When power fails, a robot arm's joint is held by a pin that springs into a catch on the motor shaft; design the catch. It turns freely on a 24 mm shaft and is clamped between two friction washers, 24 to 32 mm in diameter, which let it slip at 1.7 N m. The pin is 4 mm thick and moves radially: its tip waits 22.5 mm from the shaft's axis and comes 2.5 mm inwards. The pin's bracket also begins at 22.5 mm. A gear of 100:1 follows the motor, and the output should sag no more than 1° before the catch holds. The load must not push the pin out again. Dry, inside a closed housing; 150 a year.

The catch is a flat star with four claws. The shaft then turns at most a quarter turn before a claw meets the pin, which is 90° / 100 = 0.9° at the output.

The claws reach out to 22 mm radius, half a millimetre short of the waiting pin, and are 3 mm deep, so the pin enters by 2 mm without touching the root. Their flanks are straight and parallel. Where one meets the pin, it leans 11° to the pin's path, so the load also pushes the pin outwards, with tan 11° = 0.19 of its force. Friction holds the pin in: dry metal gives about 0.15 on the flank and at least as much again in the bracket's bore, 0.30 together. Both must stay free of grease, which would use up that margin.

At slip the pin sees 1.7 N m / 21 mm = 81 N. On a claw 4 mm wide and 2 mm thick, that bends the root with 81 × 2 / 5.33 = 30.4 MPa. Strength is no problem, but the thin flank would dent under repeated hits. So the star is C45, laser cut from 2 mm sheet and hardened to 48 HRC.

The 24.2 mm bore runs free on the shaft, and the full disc inside 19 mm radius gives the washers their faces.

The model, in build123d:

```python
"""Large brake star. Turns on the shaft between two friction linings: the pin stops only the star, and the linings brake the rotor."""

from types import SimpleNamespace as Sizes
from build123d import *

PRESS = 0.02
BEARING_WIDTH = 7
SEAL_WIDTH = 4
STAR_THICK = 2
STAR_CLAWS = 4
STANDOFF = 12
BOARD_THICK = 1.6
BRACKET_HIGH = 9
CLAW_WIDE = 4
CLAW_DEEP = 3
LINING = 0.5
PRESSURE_WASHER = 1
MAGNET_HUB = 1
RETAINER = 0.6
SHAFT_LAND = 0.7
LARGE = Sizes(
    name="Large", r=60, wall=4.5, top=78, mouth=-62.5, face=-78, seam=32, ring=44, ring_slope=0.36, port_r=58, port_x=68.5, waist_r=43.5,
    bolt=5, bolt_long=20, post_r=50, posts=(45, 135, 225, 315), post_long=20, cover_wall=2.5, rated=108, peak=157, speed=180,
    bolt_r=51, play=0.12, pilot_r=43, pilot=3, port_flange=12.5, lip=4, lip_r=56.5, groove=6, neck_r=45, link_bore_r=40, dowel=4,
    gear_size=25, gear_r=55, gear_z=-60, gear_ring=22, gear_top=-26, spline_r=42.5, cup_r=32, wave=11, gear_screw=4, gear_screw_long=30,
    tie_r=38.5, ties=16, tie_long=65, hub_r=44, stator_r=34, bore_r=20.5, stack=32, turns=4, shield=10, rib=14,
    bearing="6805", journal_r=12.5, bearing_r=18.5, seal_r=16, shaft_bore_r=9.5, tube_r=9, star_r=22, brake_at=180, lead_at=270, lead_r=27, lead_d=7,
    sockets=[(-20, 22), (26, -14), (0, 25), (28, 13), (-20, -25), (-42, 18)],
    clutch_r=16, clutch_newtons=170, clutch_free=9,  # slips at 1.7 N m, the rated load being 1.1 at the rotor
    motor=1.5, amps=9, grams=dict(fixed=520, output=650, wave=140, stator=560, rotor=150))
SMALL = Sizes(
    name="Small", r=44, wall=3.5, top=60, mouth=-45.5, face=-56, seam=23.5, ring=31.5, ring_slope=0.39, port_r=42.5, port_x=50, waist_r=34,
    bolt=3, bolt_long=14, post_r=35.5, posts=(60, 180, 300), post_long=19, cover_wall=2, rated=28, peak=54, speed=225,
    bolt_r=37, play=0.1, pilot_r=32, pilot=2, port_flange=8, lip=2.5, lip_r=41, groove=3.5, neck_r=33, link_bore_r=30, dowel=3,
    gear_size=17, gear_r=40, gear_z=-44, gear_ring=15, gear_top=-20, spline_r=30, cup_r=22, wave=9, gear_screw=3, gear_screw_long=20,
    tie_r=27, ties=10, tie_long=45, hub_r=31, stator_r=24, bore_r=16.5, stack=13, turns=3, shield=9, rib=11,
    bearing="6804", journal_r=10, bearing_r=16, seal_r=13, shaft_bore_r=7.5, tube_r=7, star_r=16, brake_at=120, lead_at=240, lead_r=20, lead_d=5,
    sockets=[(15, -11), (-21, 2), (20, 9), (-2, 19), (4, -28), (-27, 16)],
    clutch_r=13, clutch_newtons=50, clutch_free=7,  # slips at 0.4 N m
    motor=0.38, amps=3.5, grams=dict(fixed=210, output=300, wave=60, stator=130, rotor=35))
for j in (LARGE, SMALL):  # the stack inside, from the gear to the board
    j.room_r = j.r - j.wall
    j.band = j.lip + j.groove
    j.chamber = j.gear_top - 3
    j.web = j.chamber + j.wall + 1.5
    j.bearing_z = j.gear_top + SEAL_WIDTH
    j.floor = j.bearing_z + BEARING_WIDTH
    j.stator_z = j.floor + j.turns + 0.5
    j.hub_top = j.stator_z + j.stack + j.turns + 0.5
    j.shield_top = j.hub_top + j.shield
    j.star_z = j.shield_top + (BRACKET_HIGH - STAR_THICK) / 2
    j.washer_z, j.magnet_z = j.star_z - LINING - PRESSURE_WASHER, j.star_z + STAR_THICK + LINING
    j.flats_z, j.retainer_z = j.washer_z - 0.5, j.magnet_z + MAGNET_HUB
    j.shaft_z, j.shaft_top = j.gear_top - 1 - j.wave, j.retainer_z + RETAINER + SHAFT_LAND
    j.end_r, j.flat, j.seat_r = j.journal_r - 0.5, j.journal_r - 1.2, j.journal_r + 1.5
    j.ground_r = j.journal_r + PRESS / 4
    j.board_z, j.board_r = j.shield_top + STANDOFF, j.room_r - 1
    j.post_top = j.board_z + BOARD_THICK + j.post_long
    j.tube_z, j.tube_top = j.gear_z - 4, j.shaft_top + 0.5
    j.port = Pos(j.port_x, 0, 0) * Rot(0, 90, 0)
CUT = Mode.SUBTRACT
j = LARGE

with BuildPart() as star:
    with BuildSketch() as claws:
        Circle(j.star_r - CLAW_DEEP)
        with PolarLocations(j.star_r - CLAW_DEEP, STAR_CLAWS, 180 / STAR_CLAWS):  # straight flanks, which lean so little to the pin's path that dry friction keeps the pin in
            Rectangle(2 * CLAW_DEEP, CLAW_WIDE)
        fillet(claws.vertices().sort_by_distance((0, 0, 0))[: 2 * STAR_CLAWS], 0.8)
        Circle(j.end_r + 0.1, mode=CUT)
    extrude(amount=STAR_THICK)

result = star.part
```
